A light trolley on an overhead rail has one wheel on top and would tip fore and aft, so a steady roller runs under the rail at each end; this part carries one roller. Heights count from the rail's underside and lengths from the trolley's middle. The roller is 60 mm in diameter and 20 mm wide, centred under the rail 31 mm down and 145 mm out. Its M12 stud has 12 mm of thread and a shoulder that holds the roller 6 mm off its seat. The trolley offers a 12 mm steel plate, 6 to 18 mm down, ending 110 mm out. Hard stops load the roller with about 400 N; 40 are made a year.

The roller's rim starts at 145 - 30 = 115 mm, just past the end of the trolley's plate, so something has to reach out to its centre. I use an upright plate beside the roller, its face 16 mm from the rail's centreline: 6 mm of shoulder and half the roller's width.

It is laser-cut from 12 mm S235, which takes the stud's full 12 mm of thread. The root runs 50 mm along the underside of the trolley plate for the weld. From there the lower edge slopes down to an arm 40 mm high around the M12 hole. With 400 N at 35 mm from the plate's end the arm sees about 6 MPa in its own plane, so thread and weld length decide the sizes.

The plate is flat, so turning it over serves the other end. The hole is drilled and tapped through only after welding: the roller has just 31 - 30 = 1 mm of play under the rail, and the weld can pull the arm by as much.

CAD program (FreeCAD, mm):

```python
"""Roller lug, drawn lying flat: x runs outward from the trolley's middle, y upward from the rail's underside, z through the plate."""

import FreeCAD as App
import Part
from FreeCAD import Vector

SIDE_T = 12
TOP_HALF = 110
ROLLER_PLATE_ZS = (-18, -6)
ROLLER_D = 60
STEADY_Y = 145
STEADY_PLAY = 1
STEADY_Z = -ROLLER_D / 2 - STEADY_PLAY

under, end = ROLLER_PLATE_ZS[0], STEADY_Y + 20
corners = [
    Vector(60, under, 0),
    Vector(60, under - 12, 0),
    Vector(TOP_HALF, STEADY_Z - 20, 0),
    Vector(end, STEADY_Z - 20, 0),
    Vector(end, STEADY_Z + 20, 0),
    Vector(TOP_HALF, STEADY_Z + 20, 0),
    Vector(TOP_HALF, under, 0),
]
part = Part.Face(Part.makePolygon(corners + corners[:1])).extrude(Vector(0, 0, SIDE_T))

# Round the two upright edges at the outer end
end_edges = [
    e for e in part.Edges
    if abs(e.CenterOfMass.x - end) < 0.001 and abs(e.CenterOfMass.z - SIDE_T / 2) < 0.001
]
part = part.makeFillet(10, end_edges)

part = part.cut(Part.makeCylinder(12 / 2, SIDE_T, Vector(STEADY_Y, STEADY_Z, 0)))

result = part
Part.show(result)
```
